Each slide has two adjustable end stops, and one piece should serve both places, so the need is 1200 a year. All positions are from the slide's rear face, positive forward.

The first stop screws into a fixed wall with an M14 × 1 thread from 8 to 21.5 mm; its buffer must touch at 32.5 mm. The second screws into a moving plate, threaded from 39.5 to 52.5 mm when retracted; its buffer tip then has to stand at 69.5 mm. A threaded lock, 7 mm thick, sits behind each thread. The fitter turns both stops with a hexagon key from the rear. Up to 50 mm may stand out there.

The polyurethane buffer has a 3 mm hole right through, a pad 9.8 mm across and 10.5 long, and a 7.2 × 5 stem with a 7.8 mm bead, 1.6 wide and centred 2.4 mm from the stem's end. It takes 1.2 kN and may shorten by 2.5 mm at most; after that, metal must land.

The second place sets the length. From a tip at 69.5 mm, less 2.5 mm of buffer, a 70 mm cartridge ends 3 mm behind the slide, where a key finds it. In the first place the same piece stands out 40 mm, within the room allowed.

It is turned from 303 stainless and threaded M14 × 1 from end to end, so wall, plate and lock can grip it anywhere. Stainless needs no plating that would tighten the fine thread.

The front recess is 11 mm wide and 8 mm deep. The 10.5 mm pad therefore stands out 2.5 mm, and has 0.6 mm all round to swell into when it is squeezed. With its 3 mm hole the pad holds about 720 mm³ of polyurethane and the recess has room for 760, so the pad can go in whole: after 2.5 mm the steel rim lands. A 7 mm bore, 5 mm deep, grips the stem, and a groove in it catches the bead. About 0.9 mm of wall remains under the thread beside the recess. The rear end has a broached 6 mm hexagon, 7 mm deep.

The model, in CadQuery:

```python
"""Stop cartridge.

z runs forward from the cartridge's own rear end, which lies at -40 from the slide's rear face in the first place and at -3 in the second.
"""

from math import cos, radians, tan
import cadquery as cq

DRILL_POINT = 140
LEAD = 0.3  # lead-in of holes
CARTRIDGE_D, CARTRIDGE_L, CARTRIDGE_KEY, CARTRIDGE_SOCKET = 14, 70, 6, 7  # M14x1
BUFFER_ROOM_D, BUFFER_ROOM = 11, 8  # the pad stands free in this recess and swells into it
STEM_BORE = 7
STEM_L = 5
BUFFER_SEAT = BUFFER_ROOM + STEM_L
BEAD_D, BEAD_AT, BEAD_W = 7.8, 2.4, 1.6  # the buffer's bead catches in a groove


def point_length(d):
    return d / 2 / tan(radians(DRILL_POINT / 2))


SOCKET_PILOT, SOCKET_PILOT_DEPTH = CARTRIDGE_KEY, CARTRIDGE_SOCKET + 2

room_floor = CARTRIDGE_L - BUFFER_ROOM
seat = CARTRIDGE_L - BUFFER_SEAT
groove_start = seat + BEAD_AT - BEAD_W / 2

# recess, stem bore and bead groove
buffer_bore = (
    cq.Workplane("XZ")
    .polyline([
        (0, seat),
        (STEM_BORE / 2, seat),
        (STEM_BORE / 2, groove_start),
        (BEAD_D / 2, groove_start),
        (BEAD_D / 2, groove_start + BEAD_W),
        (STEM_BORE / 2, groove_start + BEAD_W),
        (STEM_BORE / 2, room_floor - LEAD),
        (STEM_BORE / 2 + LEAD, room_floor),
        (BUFFER_ROOM_D / 2, room_floor),
        (BUFFER_ROOM_D / 2, CARTRIDGE_L),
        (0, CARTRIDGE_L),
    ])
    .close()
    .revolve(360, (0, 0), (0, 1))
)

# drilled pilot of the key socket, with its lead-in
pilot = (
    cq.Workplane("XZ")
    .polyline([
        (0, 0),
        (SOCKET_PILOT / 2 + 0.5, 0),
        (SOCKET_PILOT / 2, 0.5),
        (SOCKET_PILOT / 2, SOCKET_PILOT_DEPTH),
        (0, SOCKET_PILOT_DEPTH + point_length(SOCKET_PILOT)),
    ])
    .close()
    .revolve(360, (0, 0), (0, 1))
)

socket = (
    cq.Workplane("XY")
    .polygon(6, CARTRIDGE_KEY / cos(radians(30)))
    .extrude(CARTRIDGE_SOCKET)
)

cartridge = (
    cq.Workplane("XY")
    .circle(CARTRIDGE_D / 2)
    .extrude(CARTRIDGE_L)
    .edges("%CIRCLE")
    .chamfer(0.7)
    .cut(buffer_bore)
    .cut(pilot)
    .cut(socket)
)

result = cartridge
```
